Twelve power transistors stand in a row on a circuit board and must be pressed against an extruded heat sink. One part should press them all.

Datum: the mid-plane of the sink's spine, x = 0, and the board's surface, z = 0.

- Spine face: x = 6. On it lies a 0.5 mm thermal pad, then the transistors, 5 mm thick, at 18 mm pitch.
- Press each near the middle of its body, z = 13 to 19, with at least 30 N.
- The sink has a lip whose inner face is at x = 14, from z = 29 up to a fin at z = 38. The space between spine and lip is open at both ends.
- The sink is 240 mm long.
- No screws: there is no room for a driver between the fins and the board.
- Transistor thickness varies, but each must get its full force.
- Warm, dry air. 800 a year.

With no room for screws, the clip wedges itself between spine and lip and is pushed in from the end. Its upper edge bears on the spine just under the fin, and its knee bears on the lip. Both are sprung by 0.2 mm, so it stays put.

It is 0.6 mm hard stainless strip, laser cut and bent, 213 mm long. Eleven slots, 3 mm wide, part it into twelve fingers of 15 mm, so a thick transistor does not lift its neighbours. The slots stop at z = 26 and leave an unbroken band above.

Each finger bulges toward its transistor at z = 16 and is pushed back 1.5 mm. Counting the bending of the band, this gives an estimated 42 N, to be tested. At the knee, 42 N x 14 mm / 0.9 mm³ = 650 MPa, which spring-hard 301 bears. The tip turns away, so that only the rounded bulge touches the transistor. The fingers must be held off the transistors while the clip slides in.

The scatter in thickness asks for fingers this soft. TO-247 bodies run from about 4.7 to 5.3 mm. A 0.8 mm strip pushed back 0.6 mm would also give 40 N, but that is 67 N/mm, so the thinnest would get only 20 N, 10 N short. At 28 N/mm the thinnest gets an estimated 34 N. The thickest takes 51 N, and the knee then 51 N x 14 mm / 0.9 mm³ = 790 MPa, which spring-hard 301 still bears.

The part in CadQuery (millimetres):

```python
"""Transistor clip. In the sink's coordinates: it is sprung 0.2 into spine and lip, and a finger presses 1.5 into each transistor."""

import cadquery as cq

SINK = (66, 240, 100)
SINK_SPINE = 12
SINK_LIP = (14, 29)
TRANSISTOR_T, TRANSISTORS, TRANSISTOR_PITCH, THERMAL_PAD, CLIP_T = 5, 12, 18, (220, 24, 0.5), 0.6  # TO-247
Z = cq.Vector(0, 0, 1)


def folded(line, t, r, width):
    """A folded sheet, its section drawn in x, z and centred on y = 0. The metal lies to the left of the line."""
    line = [cq.Vector(*p) for p in line]
    ways = [(b - a).normalized() for a, b in zip(line, line[1:])]
    turns = list(zip([ways[0], *ways], [*ways, ways[-1]]))
    far = [p + Z.cross(a + b) * (t / (1 + a.dot(b))) for p, (a, b) in zip(line, turns)]
    outline = [(p.x, p.y) for p in [*line, *reversed(far)]]
    sheet = cq.Workplane("XZ").polyline(outline).close().extrude(width / 2, both=True)
    for p, q, (a, b) in list(zip(line, far, turns))[1:-1]:
        inside, outside = (q, p) if a.cross(b).z > 0 else (p, q)
        sheet = sheet.edges(cq.selectors.NearestToPointSelector((inside.x, 0, inside.y))).fillet(r)
        sheet = sheet.edges(cq.selectors.NearestToPointSelector((outside.x, 0, outside.y))).fillet(r + t)
    return sheet


# Sharp corners: once rounded, the knee reaches 0.2 into the lip and the bulge 1.5 into the transistor
spine, knee = SINK_SPINE / 2 - 0.2, (SINK_LIP[0] + 0.12, SINK_LIP[1] + 2)
face = spine + THERMAL_PAD[2] + TRANSISTOR_T - 1.62
clip = folded(
    [(spine, knee[1] + 6.3), knee, (face, 15), (face + 3.5, 9)],
    CLIP_T,
    6 * CLIP_T,  # keeps 14 between the touching points of knee and bulge
    TRANSISTORS * TRANSISTOR_PITCH - 3,
)
windows = (
    cq.Workplane("YZ", origin=(spine, 0, 16))
    .rarray(TRANSISTOR_PITCH, 1, TRANSISTORS - 1, 1)
    .rect(3, 20)
    .extrude(SINK[0] - spine)
)

result = clip.cut(windows)
```
